We need the piece that carries a rocking balance bar and sets the tension of two lines, each shared by a pair of fingers, in a prosthetic hand, 20 a year.

It slides along a channel 18.6 mm wide and 9 mm high, in a housing 43.8 mm deep from its rear wall to its open front. It needs 8.6 mm of travel. Above the channel the housing is open up to 17.7 mm from the channel's floor. Two 4 x 30 wood screws come through the rear wall at the channel's mid height, 9.6 mm apart, and reach 26.2 mm past it. They draw the piece back.

The balance bar is 8 mm thick and lies on top, 1 mm left of the channel's centreline. It has a 15 mm eye. From the eye's rear a knife edge points forward, with a 1.2 mm tip radius and flanks at 25 degrees to each side. The centre of that radius lies 1 mm behind the eye's centre. On the bar's underside, the edge round eye and knife has a 1.1 mm chamfer. The bar must rock 30 degrees each way on the knife edge. The lines pull it forward with 142 N.

The 142 N enters high, at the balance bar, and leaves low, through the two screws. The risk is a post that snaps off at its root. So this PLA part is printed solid and on its side: the layers run from the screws up into the post. Printed flat, the post would be pulled apart between layers.

The body is 33 x 18 x 8.4 mm, which leaves 0.3 mm of play a side and room for the travel: 33 + 8.6 = 41.6 mm of the 43.8.

The post is 12 mm across, to pass through the 15 mm eye. Its V notch opens 55° to each side, the knife's 25° plus 30° of swing. The post's centre lies 2 mm ahead of the centre of the knife's tip radius, so the notch takes less of its section. A 1.5 mm fillet eases the root, where I estimate 14 MPa, still to be tested.

The screws cut their own threads in 3.2 mm pilots, 28 mm deep, so they never reach the bottom.

The part in CadQuery (millimetres):

```python
"""Swivel slider. Its origin is at the middle of its rear face, with x forward, y to the left and z up."""

import math

import cadquery as cq

LEAD_IN = 0.4
PILOT_MOUTH = 4.4
WOOD_PILOT_D = 3.2
SWIVEL_SCREW_PITCH = 9.6
SWIVEL_SIZE = (33, 18, 8.4)
SLIDER_PILOT_L = 28
PIVOT_X, PIVOT_Y = 23, 1
PIVOT_D, PIVOT_AHEAD, PIVOT_HORN_R, PIVOT_ROOT_R = 12, 2, 1, 1.5  # the post stands ahead of the knife edge, so that its notch takes less of it
TREE_T = 8
KNIFE_R, KNIFE_ANGLE, TREE_SWING = 1.2, 25, 30  # one pair of fingers can lead the other by 12 mm of line
FROM_REAR = (False, True, True)
REAR_FACE = cq.Plane(origin=(0, 0, 0), xDir=(0, 1, 0), normal=(-1, 0, 0))


def polar(radius, angle):
    return cq.Vector(radius * math.cos(math.radians(angle)), radius * math.sin(math.radians(angle)))


def wedge(radius, angle, flank):
    """The corners of a V that opens toward -x by angle to each side, tangent to a round point about the origin."""
    root = polar(radius, 90 - angle)
    far = root + polar(flank, 180 - angle)
    return [(root.x, root.y), (far.x, far.y), (far.x, -far.y), (root.x, -root.y), (root.x, root.y)]


post = (
    cq.Sketch()
    .push([(PIVOT_AHEAD, 0)])
    .circle(PIVOT_D / 2)
    .reset()
    .circle(KNIFE_R + 0.1, mode="s")
    .polygon(wedge(KNIFE_R + 0.1, KNIFE_ANGLE + TREE_SWING, PIVOT_D), mode="s")
    .clean()
    .vertices("<X")
    .fillet(PIVOT_HORN_R)
)

slider = cq.Workplane("XY").box(*SWIVEL_SIZE, centered=FROM_REAR).edges().chamfer(LEAD_IN)
slider = slider.union(
    cq.Workplane("XY", origin=(PIVOT_X, PIVOT_Y, SWIVEL_SIZE[2] / 2)).placeSketch(post).extrude(TREE_T + 0.6)
)
top = slider.faces("|Z").faces(">Z[1]").val()
slider = slider.newObject(top.innerWires()[0].Edges()).fillet(PIVOT_ROOT_R)
slider = (
    slider.copyWorkplane(cq.Workplane(REAR_FACE))
    .rarray(SWIVEL_SCREW_PITCH, 1, 2, 1)
    .cskHole(WOOD_PILOT_D, PILOT_MOUTH, 90, depth=SLIDER_PILOT_L)
)

result = slider
```
